Drives the toothed sector that tilts a one-tonne welding table. Axial positions run from the shaft's free end.

- Mates with a 212-tooth sector, module 5, 20 degrees, centres 590 mm, occupying 54 to 99.
- Shaft seat 52.05 diameter, with a 16 x 10 x 100 round-ended key centred at 53, sunk 6 in the shaft.
- Butts against a spacer ring at 104. An end washer must clamp it there without touching the shaft's end.
- Working torque 634 N m in both directions; up to 1,980 N m if the drive stalls against a stop.
- Slow, open, greased, in grinding dust.
- Must not creep or rattle on its shaft.

Centres of 590 with 212 mating teeth leave 24 teeth here. At 634 N m the tooth force is 634/0.06 = 10.6 kN, about 139 MPa at the root over the sector's 45 mm face, and three times that in a stall. That calls for 42CrMo4, hobbed, with induction-hardened teeth.

The teeth are 55 wide and overlap the sector by 5 at each side, so small axial errors cost no contact. A hub of 90 carries the bore on to 105 in all. That covers the key's 84 mm of straight flank, loaded to 24,400/(84 x 4) = 73 MPa, and stands 1 mm past the shaft's end for the washer to clamp.

The hub is smaller than the 107.5 root circle, so the hob runs out freely. The bore is ground to 52.00 and shrunk on, which stops rattle.

The part in CadQuery (millimetres):

```python
"""Tilt pinion. Its z = 0 is the toothed end, which butts against the spacer at 104; z runs back toward the shaft's free end."""

import math
import cadquery as cq

MODULE, BACKLASH = 5, 0.2
TILT_TEETH = 24
SHAFT_KEY = (16, 10, 6)
TILT_PINION_W, TILT_PINION_HUB_D, TILT_PINION_L, TILT_PINION_BORE = 55, 90, 105, 52


def polar(r, angle):
    return r * math.cos(math.radians(angle)), r * math.sin(math.radians(angle))


def gear_outline(teeth):
    """Involute teeth of 20 degrees, the first on +x; their roots are rounded as the hob leaves them."""
    pitch, pressure, nose = MODULE * teeth / 2, math.radians(20), 0.28 * MODULE
    base, tip, depth, step = pitch * math.cos(pressure), pitch + MODULE, 1.25 * MODULE - nose, 360 / teeth
    land = math.pi * MODULE / 4 + BACKLASH / 2 - depth * math.tan(pressure) - nose / math.cos(pressure)

    def flank(r):
        roll = math.acos(min(base / r, 1))
        return r, math.degrees((math.pi * MODULE / 2 - BACKLASH) / (2 * pitch) + math.tan(pressure) - pressure - math.tan(roll) + roll)

    def root(lean):
        slide, (x, y) = depth / math.tan(math.radians(lean)), polar(nose, lean)
        return math.hypot(slide + x, pitch - depth - y), step / 2 - math.degrees(math.atan2(slide + x, pitch - depth - y) - (slide - land) / pitch)

    foot = root(20)[0]
    side = [root(90), root(45)] + [flank(foot + (tip - foot) * f) for f in (0, 0.1, 0.3, 0.6, 1)]
    tooth = [(r, -a) for r, a in side] + [(tip, 0)] + side[::-1] + [(side[0][0], step / 2)]
    points = [polar(r, a + k * step) for k in range(teeth) for r, a in tooth]
    outline = cq.Workplane("XY").moveTo(*points[0])
    for i in range(0, len(points), 2):
        outline = outline.threePointArc(points[i + 1], points[(i + 2) % len(points)])
    return outline.close()


def keyed_bore(d, key, length, lead=1):
    width, height, depth = key
    bore = (
        cq.Workplane("XZ")
        .polyline([(0, 0), (d / 2 + lead, 0), (d / 2, lead), (d / 2, length - lead), (d / 2 + lead, length), (0, length)])
        .close()
        .revolve(360, (0, 0, 0), (0, 1, 0))
    )
    keyway = cq.Workplane("XY").box(d / 2 + height - depth + 0.3, width, length, centered=(False, True, False))
    return bore.union(keyway)


teeth = TILT_TEETH
width = TILT_PINION_W
hub_d = TILT_PINION_HUB_D
length = TILT_PINION_L
d = TILT_PINION_BORE
key = SHAFT_KEY

hub = cq.Workplane("XY", origin=(0, 0, width)).circle(hub_d / 2).extrude(length - width).faces(">Z").edges().chamfer(1)

result = gear_outline(teeth).extrude(width).union(hub).cut(keyed_bore(d, key, length))
```
